- Job: holds the inner end of a tilt pivot under one upright of a crane-hung glass lifter.
- Datum: the pivot axis, horizontal.
- Upright: 50.8 mm square steel tube, its corners rounded to 7 mm, whose foot is 45 mm above the axis. The cheek joins its inner face.
- Pivot bush: 24 mm seat, 9.4 mm long, with a 31 mm flange on the side toward the upright. It must line up with a second bush on the upright's outer side.
- Room: the tilting head's plate swings round the axis at a distance of 34 mm.
- Load: 5 kN in any direction across the axis; 10 kN in the proof test, without permanent set.
- Use: halls and yards, with rain showers.
- Quantity: 120 a year.

The cheek has to hang a bush 45 mm below a tube and stay inside a 34 mm swing. I cut it by laser from 9.53 mm S355, which is just longer than the bush and welds readily to the upright.

The eye has a radius of 28 mm. That leaves 6 mm to the swinging plate and 16 mm of steel round the seat. Straight flanks run up to a neck 40 mm wide at 130 mm, so the cheek overlaps the tube by 85 mm. At the tube's foot it is 50.5 mm wide, just within the tube's depth.

A sideways 5 kN bends that section to 5,000 x 45 / 4,050 = 56 MPa, or 111 MPa in the proof test.

Between its round corners the tube is flat for only 36.8 mm, so the cheek's flanks stand off it, by 5.6 mm at the foot and 0.2 mm at the neck. The side welds must fill that groove, as a plain fillet would not bridge it.

Welding moves the eye, so the laser cuts the hole to 22 mm only, and the 24 mm seat is bored and reamed afterwards, in line with its partner. Zinc plating follows the welding.

CAD program (CadQuery, mm):

```python
"""Inner cheek, lying flat: the pivot axis is z, and y points up the tube. The seat is drawn at its finished size."""

from math import acos, atan2, cos, hypot, sin
import cadquery as cq

PLATE_10 = 9.53
CHEEK_R, CHEEK_TOP, CHEEK_NECK = 28, 130, 20
BUSH_SEAT = 24

# tangents close the corners round the eye
touch = atan2(CHEEK_TOP, CHEEK_NECK) - acos(CHEEK_R / hypot(CHEEK_NECK, CHEEK_TOP))
touch_x, touch_y = CHEEK_R * cos(touch), CHEEK_R * sin(touch)

result = (
    cq.Workplane("XY")
    .moveTo(touch_x, touch_y)
    .lineTo(CHEEK_NECK, CHEEK_TOP)
    .lineTo(-CHEEK_NECK, CHEEK_TOP)
    .lineTo(-touch_x, touch_y)
    .threePointArc((0, -CHEEK_R), (touch_x, touch_y))
    .close()
    .extrude(PLATE_10)
    .faces(">Z")
    .workplane(origin=(0, 0, 0))
    .hole(BUSH_SEAT)
)
```
